In a toy's gearbox, a vertical 1.5 mm plain steel shaft needs its driven gear, 200,000 a year. Take the top of the shaft's 2.6 mm collar as zero; the gear should seat on it. The driving pinion is PA6 with 8 teeth, module 0.4, 20 degrees and a profile shift of +0.4. It stands 7.2 mm from the shaft, with teeth from 0.3 to 1.95 mm up. Directly above those teeth, a wide disc on the same pinion reaches over our gear. The housing's deck is at 0.1 mm, outside a 3.8 mm hole round the shaft. The shaft floats 0.125 mm up and down. The reduction is 3.5:1 at 640 rpm out, with 3.8 mN m at stall.

The reduction asks for 28 teeth. At a centre distance of 7.2 mm the pinion's +0.4 shift has to be paid back, so this gear has -0.4. Acetal suits it: it moulds accurately and runs against PA6 with little wear.

The space is flat. A hub 3.1 mm wide and 0.3 mm long dips into the deck's hole and seats on the collar. It lifts the teeth 0.2 mm clear of the deck, more than the shaft can sink. The teeth are 1.3 mm wide and end at 1.6 mm, 0.35 mm under the disc.

A gate's stub on top could touch that disc. I put the gate in a well 0.4 mm deep, 2.7 mm from the centre.

At stall the teeth carry 3.8 / 5.6 = 0.7 N, which is little for this section. The 1.45 mm bore is pressed on the plain shaft, with a lead-in below, where the shaft enters. Friction alone carries the torque. The interference is 0.05 / 1.5 = 3.3%. If creep brings the acetal's modulus down to 800 MPa, the bore still presses with about 0.033 x 800 / 1.4 = 19 MPa. At a friction of 0.15, its 1.3 mm of full length then holds 19 x 0.15 x pi x 1.5 x 1.3 x 0.75 = 13 mN m, over three times the stall torque.

The model, in build123d:

```python
"""Spur gear. Its z = 0 is the underside of the teeth, 0.3 mm above the top of the shaft's collar, where the hub ends.
DECK_Z and COLLAR_Z (the undersides of deck and collar), DECK_TOP and GEAR_Z are heights above the floor the toy stands on."""

import math
from build123d import *

WALL = 1.2
DRAFT = 1
SPUR_MODULE = 0.4
PRESSURE_ANGLE = 20
SHIFT = 0.4
ADDENDUM, LONGEST_TIP, ROOT_GAP, BACKLASH = 1.1, 1.3, 0.25, 0.2  # in modules
SPUR_TEETH = 28
SPUR_W = 1.3
GATE_WELL_AT, GATE_WELL_D, GATE_WELL_DEPTH = (2.7, 0), 1.4, 0.4  # in the spur gear: it keeps the gate's stub clear of the pinion's disc above
SHAFT_D = 1.5
PRESS = 0.05
SPACER_D = 3.1
SHAFT_L = 17
DECK_Z = 17.3
DECK_TOP = DECK_Z + WALL
COLLAR_T = 0.5
COLLAR_Z = 17.9
GEAR_Z = DECK_TOP + 0.2  # the teeth stand clear of the deck


def post(at, d, z0, z1, draft=DRAFT):
    """A round boss or core pin, d across at its tip z1, that widens toward its root z0."""
    length = abs(z1 - z0)
    plane = Plane((*at, z0), x_dir=(1, 0, 0), z_dir=(0, 0, z1 - z0))
    return Solid.make_cone(d / 2 + length * math.tan(math.radians(draft)), d / 2, length, plane) if draft else Solid.make_cylinder(d / 2, length, plane)


def lead_in(at, d, z, way):
    """The chamfer at the mouth of a bore that runs from z in that direction along the upright."""
    return Solid.make_cone(d / 2 + 0.3, d / 2 - 0.1, 0.4, Plane((*at, z), z_dir=(0, 0, way)))


def half_tooth(teeth, module, shift, radius):
    """Half the angle that an involute tooth spans at that radius."""
    pitch_r, angle = module * teeth / 2, math.radians(PRESSURE_ANGLE)
    involute = lambda a: math.tan(a) - a
    thickness = module * (math.pi / 2 + 2 * shift * math.tan(angle) - BACKLASH / 2)
    return thickness / 2 / pitch_r + involute(angle) - involute(math.acos(min(1, pitch_r * math.cos(angle) / radius)))


def root_and_tip(teeth, module, shift):
    return module * (teeth / 2 - min(ADDENDUM - shift, LONGEST_TIP) - ROOT_GAP), module * (teeth / 2 + min(ADDENDUM + shift, LONGEST_TIP))


def tooth_ring(teeth, flank, z):
    """Teeth at height z, one of them on +x, from their flank: (radius, half angle) from root to tip."""
    (root, foot), tip, step, edges = flank[0], flank[-1][0], 2 * math.pi / teeth, []
    at = lambda r, a: Vector(r * math.cos(a), r * math.sin(a), z)
    for turn in (k * step for k in range(teeth)):
        up, down = ([at(r, turn + side * half) for r, half in flank] for side in (-1, 1))
        edges += [Edge.make_spline(up), Edge.make_three_point_arc(up[-1], at(tip, turn), down[-1]), Edge.make_spline(down[::-1]),
                  Edge.make_three_point_arc(down[0], at(root, turn + step / 2), at(root, turn + step - foot))]
    return Wire(edges)


def involute_flank(teeth, module, shift):
    root, tip = root_and_tip(teeth, module, shift)
    return [(r, half_tooth(teeth, module, shift, r)) for r in (root + (tip - root) * k / 5 for k in range(6))]


def spur_outline(teeth, module, shift, z):
    return Face(tooth_ring(teeth, involute_flank(teeth, module, shift), z))


def gate_well():
    return post(GATE_WELL_AT, GATE_WELL_D, SPUR_W, SPUR_W - GATE_WELL_DEPTH, 45)


hub = GEAR_Z - COLLAR_Z - COLLAR_T
with BuildPart() as gear:
    extrude(spur_outline(SPUR_TEETH, SPUR_MODULE, -SHIFT, 0), amount=SPUR_W, dir=(0, 0, 1))
    Cylinder(SPACER_D / 2, hub, align=(Align.CENTER, Align.CENTER, Align.MAX))
    Cylinder((SHAFT_D - PRESS) / 2, SHAFT_L, mode=Mode.SUBTRACT)
    add([lead_in((0, 0), SHAFT_D - 2 * PRESS, -hub, 1), gate_well()], mode=Mode.SUBTRACT)

result = gear.part
```
